- Closes off the back of a 3.5-inch bass speaker in a robot's chest, with at least 0.4 litre inside before the speaker's own volume is taken off.
- Datum: the speaker's axis and the back of its flange.
- The speaker's flange is 98 mm square with four holes on 82 x 82. The same 3.5 mm screws go through box and speaker into the chest. Its basket is 86 across, and the magnet reaches 39.5 behind the datum.
- Two frame posts stand left and right, 96 mm apart, starting 30.5 behind the datum.
- A panel socket with an M8 thread sits in the back, 20 below the axis, where a hand can plug in the lead.
- Indoors; 2,000 wanted yearly.

The posts set the width. Between them a round body can be at most 96 mm across, so I make it 95 at the mouth, tapering to 90 at the back. Where the posts begin it is about 93, which leaves some 1.5 mm on each side.

Volume then sets the depth. With 2.5 mm walls the inside is 90 mm across at the mouth and 85 at the back, and 78 mm of outside depth gives about 0.45 litre. The 86 mm basket passes the mouth.

It is a one-piece ABS moulding, parted at the flange. The taper is nearly 2 degrees, so the deep core releases easily, and a 10 mm radius rounds the back edge. The 98 mm square flange matches the speaker's and has four 4 mm holes on the same 82 mm pattern, so no extra screws are needed. An 8.2 mm hole in the back takes the socket.

The model, in CadQuery:

```python
"""Speaker box."""

import cadquery as cq

THIN_WALL = 2.5
DRAFT = 1
CLEAR = {2: 2.4, 2.2: 2.6, 2.9: 3.3, 3: 3.4, 3.5: 4.0, 4: 4.5, 6: 6.4}  # clearance holes
WOOFER_PITCH = 82
WOOFER_FLANGE = 98
WOOFER_D = 88
BOX_DEPTH = 78
BOX_SOCKET_Y = -20
BOX_SOCKET_D = 8


def speaker_box_body(inset=0.0):
    cone = cq.Solid.makeCone(WOOFER_D / 2 + 3.5 - inset, WOOFER_D / 2 + 1 - inset, BOX_DEPTH - inset)
    return cq.Workplane(obj=cone).faces(">Z").edges().fillet(10 - inset)


flange = cq.Sketch().rect(WOOFER_FLANGE, WOOFER_FLANGE).vertices().fillet(8)

box = (
    cq.Workplane("XY")
    .placeSketch(flange)
    .extrude(THIN_WALL, taper=DRAFT)
    .union(speaker_box_body())
    .cut(speaker_box_body(THIN_WALL))
)
box = (
    box.faces("<Z")
    .workplane(origin=(0, 0, 0))
    .rarray(WOOFER_PITCH, WOOFER_PITCH, 2, 2)
    .hole(CLEAR[3.5], 5)
)
box = (
    box.faces(">Z")
    .workplane(origin=(0, BOX_SOCKET_Y, BOX_DEPTH))
    .hole(BOX_SOCKET_D + 0.2, 5)  # for the woofer's M8 panel socket
)

result = box
```
